A wafer sometimes stands too far out of its slot when our robot hand comes for it. This pad, at the hand's left rear, must guide such a wafer down and keep it from sliding off backward. It also supports the near edge of every 300 mm wafer, by the bevel only.

Datum: a point on the blade's flat top, x away from the robot, y outward, in mm. Locating pins, 1.98 in diameter and 1 high, stand at (0,−4.5) and (0,5). An M2 thread at (−5,0) takes an M2 × 4 countersunk screw, to enter by 2.

The held wafer's axis is at (137,−85), its underside 0.93 above the blade. Normal wafers land 3 toward the robot, give or take 1.5 in any direction, and should touch only the support. Stay under 10 high. Anything that stands up must survive a 50 N knock. Wafers reach 80 °C. Quantity: 200 a year.

Two jobs give two shapes in one piece of natural PEEK, milled from plate. The support is a conical ramp about the wafer's axis, rising at 21° from 147.8 mm radius. The body is 3.5 mm high, so the ramp reaches 156.4 mm radius, beyond the 154.1 mm that the furthest normal wafer reaches here.

The guide is a conical post on a boss, beside the body on a low ledge. It tapers from 4.4 to 1.6 mm and ends 8.8 mm above the blade. Its foot stays 2.8 mm clear of a normal wafer at its worst offset; one further out slides down the cone. A 50 N knock at the tip stresses it most 1.5 mm down, where it is 2.4 mm thick: 50 × 1.5 / 1.36 = 55 MPa, below PEEK's yield of nearly 100.

One pin gets a round hole, the other a slot along the line between them, so small errors in spacing don't jam the pad. The screw's head sits in a well, 2 mm above the blade.

CAD program (FreeCAD, mm):

```python
"""Outer pad left."""

from math import cos, radians, sqrt, tan

import FreeCAD as App
import Part
from FreeCAD import Vector

WAFER_D = 300  # SEMI M1: 300 +-0.2, 0.775 thick
POCKET_R = WAFER_D / 2 + 0.75  # wafer pocket 300
M2 = {"d": 2, "pitch": 0.4, "clear": 2.2, "head": 3.8, "sink": 4.4}
WELL_D, WELL_SINK = 4.2, 4  # the well that sinks a rear pad's screw
PIN_D = 2
PIN_HOLE_DEPTH, PIN_SLOT_L = 1.3, 2.4  # a pad takes its first pin in a round hole, its second in a slot
STOP_BEARING = 41  # degrees from the x axis to where a stop at the hand's far end meets the wafer's rim
GRIP_X = (POCKET_R - WAFER_D / 2) / cos(radians(STOP_BEARING))
LAND = 0.2  # at the foot of each ramp, in place of a feather edge
RAMP_FOOT_R, RAMP_ANGLE = 147.8, 21
OUTER_AT = (-136, 85)
OUTER_W, OUTER_H, OUTER_BACK, NOSE_R = 15, 3.5, -8.5, 1
OUTER_SCREW = (-5, 0)
OUTER_PINS = [(0, -4.5), (0, 5)]  # uneven, so that a pad on the wrong side doesn't take its screw
LEDGE_W, LEDGE_H, LEDGE_FRONT, LEDGE_R = 6, 1.8, 14.5, 2
POST_AT = (10, (OUTER_W + LEDGE_W) / 2)
POST_D, POST_TIP_D, POST_H, POST_TIP_R = 4.4, 1.6, 5.3, 0.5
TIP_H = 2
UP = Vector(0, 0, 1)


def lines(*points):
    return Part.makePolygon([Vector(*point) for point in points]).Edges


def wafer_axis(origin):
    """Where the gripped wafer's axis lies, seen from a pad's origin."""
    return Vector(GRIP_X, 0, 0) - Vector(*origin)


def ramp_r(height):
    """Radius at which a rear ramp reaches this height."""
    return RAMP_FOOT_R + (height - LAND) / tan(radians(RAMP_ANGLE))


def outer_pad_shape():
    axis = wafer_axis(OUTER_AT)
    side = OUTER_W / 2
    ledge_side = side + LEDGE_W

    def on_foot(point):
        """The point of the ramp's foot that lies towards this one."""
        return axis + (point - axis).normalize() * RAMP_FOOT_R

    start = Vector(axis.x - sqrt(RAMP_FOOT_R**2 - (side + axis.y) ** 2), -side, 0)
    nose_y = side - NOSE_R
    nose = Vector(axis.x - sqrt((RAMP_FOOT_R + NOSE_R) ** 2 - (nose_y - axis.y) ** 2), nose_y, 0)
    end = on_foot(nose)

    edges = lines((OUTER_BACK, ledge_side, 0), (OUTER_BACK, -side, 0), start)
    edges.append(Part.Arc(start, on_foot((start + end) * 0.5), end).toShape())
    edges.append(Part.Arc(end, nose + Vector(NOSE_R, 0, 0), nose + Vector(0, NOSE_R, 0)).toShape())
    edges += lines((nose.x, side, 0), (LEDGE_FRONT + LEDGE_R, side, 0))
    edges.append(Part.makeCircle(LEDGE_R, Vector(LEDGE_FRONT + LEDGE_R, side + LEDGE_R, 0), UP, 180, 270))
    edges += lines(
        (LEDGE_FRONT, side + LEDGE_R, 0),
        (LEDGE_FRONT, ledge_side, 0),
        (OUTER_BACK, ledge_side, 0),
    )
    return Part.Face(Part.Wire(edges))


def ledge_shape():
    """What is cut away over the outer pad's ledge, round the boss of the post."""
    x, y = POST_AT
    side = OUTER_W / 2
    left, right = x - POST_D / 2, x + POST_D / 2

    edges = lines((-2 * OUTER_W, side, 0), (left - LEDGE_R, side, 0))
    edges.append(Part.makeCircle(LEDGE_R, Vector(left - LEDGE_R, side + LEDGE_R, 0), UP, 270, 360))
    edges += lines((left, side + LEDGE_R, 0), (left, y, 0))
    edges.append(Part.makeCircle(POST_D / 2, Vector(x, y, 0), UP, 0, 180))
    edges += lines((right, y, 0), (right, side + LEDGE_R, 0))
    edges.append(Part.makeCircle(LEDGE_R, Vector(right + LEDGE_R, side + LEDGE_R, 0), UP, 180, 270))
    edges += lines(
        (right + LEDGE_R, side, 0),
        (2 * OUTER_W, side, 0),
        (2 * OUTER_W, side + 2 * LEDGE_W, 0),
        (-2 * OUTER_W, side + 2 * LEDGE_W, 0),
        (-2 * OUTER_W, side, 0),
    )
    return Part.Face(Part.Wire(edges))


def pin_holes(pins):
    """A round hole, and a slot that points at it."""
    first, second = (Vector(*pin) for pin in pins)
    along = (second - first).normalize()
    reach = along * ((PIN_SLOT_L - PIN_D) / 2)
    tip = along * (PIN_D / 2)
    side = Vector(-tip.y, tip.x, 0)
    a, b = second - reach, second + reach
    slot = Part.Wire([
        Part.LineSegment(a - side, b - side).toShape(),
        Part.Arc(b - side, b + tip, b + side).toShape(),
        Part.LineSegment(b + side, a + side).toShape(),
        Part.Arc(a + side, a - tip, a - side).toShape(),
    ])
    return [Part.Face(Part.Wire(Part.makeCircle(PIN_D / 2, first))), Part.Face(slot)]


def well_depth(height):
    """The well sinks the head's top to TIP_H above the blade, so that an M2 x 4 screw enters its thread by 2."""
    return height - TIP_H + (M2["sink"] - WELL_SINK) / 2


def rear_pad(shape, origin, height, screw, pins):
    pad = shape.extrude(UP * height)
    pad = pad.cut(Part.makeCone(ramp_r(0), ramp_r(2 * height), 2 * height, wafer_axis(origin)))
    floor = height - well_depth(height)
    sink_r = WELL_SINK / 2  # also the depth of a 90 degree countersink
    pad = pad.cut(Part.makeCylinder(WELL_D / 2, height, Vector(*screw, floor)))
    pad = pad.cut(Part.makeCone(0, sink_r, sink_r, Vector(*screw, floor - sink_r)))
    pad = pad.cut(Part.makeCylinder(M2["clear"] / 2, height + 1, Vector(*screw, -1)))
    for hole in pin_holes(pins):
        pad = pad.cut(hole.extrude(UP * PIN_HOLE_DEPTH))
    return pad


pad = rear_pad(outer_pad_shape(), OUTER_AT, OUTER_H, OUTER_SCREW, OUTER_PINS)
pad = pad.cut(ledge_shape().translated(UP * LEDGE_H).extrude(UP * OUTER_H))

post = Part.makeCone(POST_D / 2, POST_TIP_D / 2, POST_H, Vector(*POST_AT, OUTER_H))
tip_edges = [e for e in post.Edges if e.CenterOfMass.z > OUTER_H + POST_H - 0.01]
post = post.makeFillet(POST_TIP_R, tip_edges)

result = pad.fuse(post).removeSplitter()
Part.show(result)
```
